A welding carriage needs a body that joins its side plates, 274.5 mm apart inside, and closes top and ends; 200 a year. Datum: floor, mid-width, x forward. The drive's bracket has its flat top at z 162.3, x −135 to −58, with M5 threads at x −120 and −82, y −32 and 0, and needs 0.5 mm of shift. Further forward, a plate slides across with its underside at z 119.5; its 130 x 90 block passes through the body at x 50 and must stop after 70 mm. M6 screw ends enter the top at x −160, y −20 and 100. Ends at x −220 and 264 take handles, M6 at y ±50, z 85, 400 N each. The rear adds a 20 mm spigot at z 70 with M5 at y ±17, and M6 at y −100, 40, 100, z 124; the front adds M6 at y ±88, ±112, z 84. A 6.35 mm steel plate is welded inside each end: the handles' screws pass through it from within, and the other end screws are threaded into it.

One strip of 2.66 mm DC01 sheet, laser cut and bent four times, makes top and both ends, with no weld between them. The bends have a 10 mm inside radius.

The two heights come from the neighbours. At the rear the top stands at 165 mm, which puts its underside on the drive's bracket. In front it drops to 118 mm, 1.5 mm under the sliding plate.

The window for the block is 138 x 160 mm. Along the carriage that leaves 4 mm on each side; across it, 160 − 90 = 70 mm, so the window's ends are the travel stops and no separate ones are needed.

The drive's holes are 6 mm for M5 screws, which gives the 0.5 mm of shift. The end holes clear their screws, and the spigot's hole is 20.3 mm. The handles' screws pull on the plates inside the ends, which for the same width have (6.35 / 2.66)² = 5.7 times this sheet's section modulus; the handles must not be fitted without them. The end walls run down to 25 mm above the floor to shield the drive.

CAD program (CadQuery, mm):

```python
"""Deck."""

import cadquery as cq

CLEAR = {3: 3.4, 4: 4.5, 5: 5.5, 6: 6.6, 8: 9, 10: 11, 12: 13.5}
TAIL_X, NOSE_X, CAR_W = -220, 264, 284  # the ends' outer faces, and the width over the side plates
SILL_Z, DECK_Z, HUMP_Z, STEP_X = 25, 118, 165, -45
DECK_T = 2.66
DECK_R = 10
SIDE_T = 4.76
SIDE_IN = CAR_W / 2 - SIDE_T
AXLE_Z = 70
HANDLE_W = 100
HANDLE_Z = 85
BAR_X = (-160, 205)
BAR_SCREWS = ((-20, 100), (-100, 100))
BRACKET_LOW = 112
BRACKET_SCREWS = (-100, 40, 100)
ANGLE_SCREW = (12, 84)
BOSS_SPIGOT = 20
BOSS_PCD = 34
HANGER_SCREWS = [(x, y) for x in (-120, -82) for y in (-32, 0)]
COLUMN_X, CROSS_TRAVEL = 50, 70
SADDLE_L = 130
SADDLE_W = 90


def both(size):
    return (-size, size)


BRACKET_SCREW_Z = BRACKET_LOW + 12
HANDLE_HOLES, BOSS_HOLES = [(y, HANDLE_Z) for y in both(HANDLE_W / 2)], [(y, AXLE_Z) for y in both(BOSS_PCD / 2)]
BRACKET_HOLES, ANGLE_HOLES = [(y, BRACKET_SCREW_Z) for y in BRACKET_SCREWS], [(y + dy, ANGLE_SCREW[1]) for y in BAR_SCREWS[1] for dy in both(ANGLE_SCREW[0])]

r, R = DECK_R, DECK_R + DECK_T  # inside and outside of the bends
deck = (
    cq.Workplane("XZ")
    # upper face, tail to nose
    .moveTo(TAIL_X, SILL_Z)
    .lineTo(TAIL_X, HUMP_Z - R)
    .tangentArcPoint((R, R))
    .lineTo(STEP_X - R, HUMP_Z)
    .tangentArcPoint((R, -R))
    .lineTo(STEP_X, DECK_Z + r)
    .tangentArcPoint((r, -r))
    .lineTo(NOSE_X - R, DECK_Z)
    .tangentArcPoint((R, -R))
    .lineTo(NOSE_X, SILL_Z)
    # under face, back to the tail
    .lineTo(NOSE_X - DECK_T, SILL_Z)
    .lineTo(NOSE_X - DECK_T, DECK_Z - R)
    .tangentArcPoint((-r, r))
    .lineTo(STEP_X + r, DECK_Z - DECK_T)
    .tangentArcPoint((-R, R))
    .lineTo(STEP_X - DECK_T, HUMP_Z - R)
    .tangentArcPoint((-r, r))
    .lineTo(TAIL_X + R, HUMP_Z - DECK_T)
    .tangentArcPoint((-r, -r))
    .lineTo(TAIL_X + DECK_T, SILL_Z)
    .close()
    .extrude(SIDE_IN, both=True)
)

# the saddle's window, whose ends stop the cross slide
window = (
    cq.Workplane("XY", origin=(COLUMN_X, 0, DECK_Z))
    .rect(SADDLE_L + 8, SADDLE_W + CROSS_TRAVEL)
    .extrude(-DECK_T)
    .edges("|Z")
    .fillet(3)
)
deck = deck.cut(window)

hump = cq.Workplane("XY", origin=(0, 0, HUMP_Z))
deck = deck.cut(hump.pushPoints(HANGER_SCREWS).circle(6 / 2).extrude(-DECK_T))  # with play to set the gears' mesh
deck = deck.cut(hump.pushPoints([(BAR_X[0], y) for y in BAR_SCREWS[0]]).circle(8 / 2).extrude(-DECK_T))

tail = cq.Workplane("YZ", origin=(TAIL_X, 0, 0))
for spots, d in ((HANDLE_HOLES + BRACKET_HOLES, CLEAR[6]), (BOSS_HOLES, CLEAR[5]), ([(0, AXLE_Z)], BOSS_SPIGOT + 0.3)):
    deck = deck.cut(tail.pushPoints(spots).circle(d / 2).extrude(DECK_T))

nose = cq.Workplane("YZ", origin=(NOSE_X, 0, 0))
deck = deck.cut(nose.pushPoints(HANDLE_HOLES + ANGLE_HOLES).circle(CLEAR[6] / 2).extrude(-DECK_T))

result = deck
```
